Our deburring cell has a turntable that swings parts from the loading bay into a wet chamber. Design the chamber's front wall, through which the table turns. One per machine, 20 a year.

Measure x from the swivel axis and z from the hall floor. The chamber's side walls are 3 mm 304 sheet, ±1,150 outside; its roof lies at z = 1,600 and the basin's rim at 900. The partition on the table is ±640 wide and 1,430 high, with top corners cut by 140 at 45°. A reveal of 3 mm sheet, 70 deep, surrounds it at a distance of 4 mm and must be held by your part.

Below, the bay deck's flange lies against the wall from z = 900 to 955. Above, the bay wall is held by M6 screws at x = ±450, z = 1,575. The wall is lowered in when table and partition already stand. It meets spray, chips and at worst one side jet of 91 N, no higher than 1,407.

The wall has to close the chamber round a moving partition, and it arrives after that partition. So I made it a portal, open at the bottom, which can come down over disc and partition.

It is one flat piece of 3 mm 304, 2,300 × 700 mm, cut by laser. That is the thickness and steel of walls and reveal, so all of them weld together alike, and one piece has no seam of its own to leak.

The opening stands 7 mm outside the partition: 4 mm of gap and 3 mm of reveal. It is 1,294 mm wide and reaches up to z = 1,437, with its corners cut by 144 mm. Its upper edge thus lies 30 mm above the highest jet.

This leaves two legs 503 mm wide and a head 163 mm high. Their inner edges would be limp alone, but the 70 mm reveal welded along them acts as a flange and holds them straight against a jet.

Two M6 threads at x = ±450 take the bay wall's screws from outside.

CAD program (OpenSCAD, mm):

```openscad
// Chamber front.

$fn = 96;

TABLE_D = 1280;
CHAMBER_U = 1150;
CHAMBER_T = 3;
BASIN_TOP = 900;
CHAMBER_TOP = 1600;
PARTITION_TOP = 1430;
BAY_SCREW_US = [-450, 450];
PARTITION_CORNER = 140;
PARTITION_GAP = 4;
eps = 0.01;

// The corners of the partition's outline, from its right foot over the top to the left, moved so far outward.
function partition_edge(out, foot) =
    let (
        u = TABLE_D / 2 + out,
        top = PARTITION_TOP + out,
        cut = PARTITION_CORNER + out * (1 - tan(22.5))
    )
    [
        [u, foot], [u, top - cut], [u - cut, top],
        [cut - u, top], [-u, top - cut], [-u, foot]
    ];

rotate([90, 0, 0])
    linear_extrude(height = CHAMBER_T)
        difference() {
            translate([-CHAMBER_U, BASIN_TOP])
                square([2 * CHAMBER_U, CHAMBER_TOP - BASIN_TOP]);
            polygon(partition_edge(PARTITION_GAP + CHAMBER_T, BASIN_TOP - eps));
            for (u = BAY_SCREW_US)
                translate([u, CHAMBER_TOP - 25])
                    circle(d = 6);
        }
```
